At the front of a clean-room machine's frame, two rails join 50 mm square posts that stand 660 mm apart; 80 rails are needed a year. Measured from a rail's middle, the upper one carries a top plate by M6 screws at -250, 0 and 250, 9 in front of the axis, with 640 N at mid-span (half of an estimated 130 kg), and both hold the front panel by its M6-tapped posts, which meet the front face at ±280 and must show no screw. The lower one also takes a cable duct behind (M4 at ±200), three tube guides beneath (M4 at -230, -75 and 80, each 8 in front of and 12 behind the axis), four cable-tie mounts on its rear face (at ±305, for looms that run along it, the thicker about 20 across and centred 5 above the axis) and a door strike under its front edge, and a liner sheet laps 12 onto both front faces.

Both places ask for the same length, so one rail has the holes for both, and those that get no nut stay open. It is 304 tube, 50 x 50 x 3, sawn square to 660, drilled in a jig and TIG-welded between the posts.

At mid-span a nut's hole leaves a section modulus of about 6,650 mm³, so the plate's load gives 640 × 660 / 4 / 6,650 = 16 MPa.

A 3 mm wall holds only three turns of an M6 thread. Plate, duct and guides therefore screw into rivet nuts, three M6 and eight M4, whose countersunk seats let the parts lie flat on the tube.

The front panel is screwed on from inside. At ±280 a hole of 12 in the rear wall passes the M6 screw's 10 mm head and its key, and the head then bears behind a hole of 6.6 in the front wall. On the lower rail the thicker loom crosses both holes of 12 and bars screw and key, so the panel must be screwed on before the looms are laid; to take it off later, the ties at ±305 are cut and the loom is bent aside.

The model, in CadQuery:

```python
"""Panel rail. The lower one carries the cable duct and the tube guides, the upper one the top plate; seats that get no nut stay open."""

import cadquery as cq

CLEAR = {3: 3.4, 4: 4.5, 5: 5.5, 6: 6.6, 8: 9}  # clearance holes
RIVET_NUT = {4: (6, 8.3, 11), 5: (7, 10, 12), 6: (9, 12, 14)}  # countersunk rivet nuts: hole, head, length as set
HALF = 380  # half the centre cabinet's width and depth
TUBE, TUBE_WALL, TUBE_CORNER = 50, 3, 4.5
FRAME_Y = 355
POST_Y = FRAME_Y - TUBE / 2
CROSS_RAIL = 2 * (HALF - TUBE)
CROSS_HOLES, SIDE_HOLES = (-280, 0, 280), (-250, 0, 250)
PLATE_SCREW_Y = 339
TUBE_GUIDE_X = (-230, -75, 80)
TUBE_GUIDE_HOLES = (-8, 12)
DIN_L = 480
DUCT_END = 40

TOP = cq.Workplane("XY", origin=(0, 0, TUBE / 2))
BOTTOM = cq.Workplane(cq.Plane(origin=(0, 0, -TUBE / 2), xDir=(1, 0, 0), normal=(0, 0, -1)))
FRONT = cq.Workplane("XZ", origin=(0, -TUBE / 2, 0))
BACK = cq.Workplane(cq.Plane(origin=(0, TUBE / 2, 0), xDir=(-1, 0, 0), normal=(0, 1, 0)))


def frame_tube(length):
    inside = TUBE - 2 * TUBE_WALL
    bore = cq.Workplane().box(length, inside, inside).edges("|X").fillet(TUBE_CORNER - TUBE_WALL)
    return cq.Workplane().box(length, TUBE, TUBE).edges("|X").fillet(TUBE_CORNER).cut(bore)


def rivet_nut_seat(body, d, side, spots):
    hole, head, _ = RIVET_NUT[d]
    return body.copyWorkplane(side).pushPoints(spots).cskHole(hole, head, 90, depth=TUBE / 2)


rail = frame_tube(CROSS_RAIL)

# plate holes
rail = rivet_nut_seat(rail, 6, TOP, [(x, POST_Y - PLATE_SCREW_Y) for x in SIDE_HOLES])

# cross holes: screw clearance in front, access at the back
for d, side in ((CLEAR[6], FRONT), (12, BACK)):
    rail = rail.copyWorkplane(side).pushPoints([(x, 0) for x in CROSS_HOLES[::2]]).hole(d, TUBE / 2)

# cable duct and tube guides; y runs backwards on the underside
rail = rivet_nut_seat(rail, 4, BACK, [(i * (DIN_L / 2 - DUCT_END), 0) for i in (-1, 1)])
rail = rivet_nut_seat(rail, 4, BOTTOM, [(x, -y) for x in TUBE_GUIDE_X for y in TUBE_GUIDE_HOLES])

result = rail
```
